- Cushions a mower's battery so that it neither rattles nor takes shocks from the chassis.
- Battery: a sealed case, 140 long, 70 wide and 40 high, 0.68 kg.
- It lies 5 mm above a plastic deck and 5 mm under a strap and an electronics box. Two pads go below and two above, all the same.
- Lower pads lie across the battery, centred 40 mm behind and 45 mm in front of the rear axle. Screw troughs in the deck end 28 mm from that axle on both sides.
- Heights may vary by some tenths of a millimetre.
- Under the mower's shell, where some rain drips in; 0 to 40 °C, constant vibration.
- 120,000 a year.

Since the gap is 5 mm and the parts round it vary, the pad has to be thicker than the gap and give way. I take 7 mm foam, squeezed by 2 mm, or 29 per cent. A few tenths of tolerance then change the grip without losing it. The foam has to be closed-cell, as an open one would soak up the rain that drips in.

At 64 mm it spans nearly the battery's width and stays within its edges. At 20 mm wide, the rear pad ends 30 mm from the axle, 2 mm clear of the screw trough. The two lower pads carry 6.7 N on 2,560 mm², under 3 kPa, so the battery's weight hardly sinks them.

The outline is a plain rectangle with 3 mm corners, cut from sheet on a steel-rule die. The corners are rounded so that they don't lift when the pad is stuck on. One shape serves all four places, so nobody can fit the wrong one.

CAD program (FreeCAD, mm):

```python
"""Battery pad."""

import FreeCAD as App
import Part
from FreeCAD import Vector

length, width, thick = 64, 20, 7
r = 3

pad = Part.makeBox(length, width, thick, Vector(-length / 2, -width / 2, 0))
corners = [e for e in pad.Edges if e.BoundBox.ZLength > thick / 2]
result = pad.makeFillet(r, corners)
Part.show(result)
```
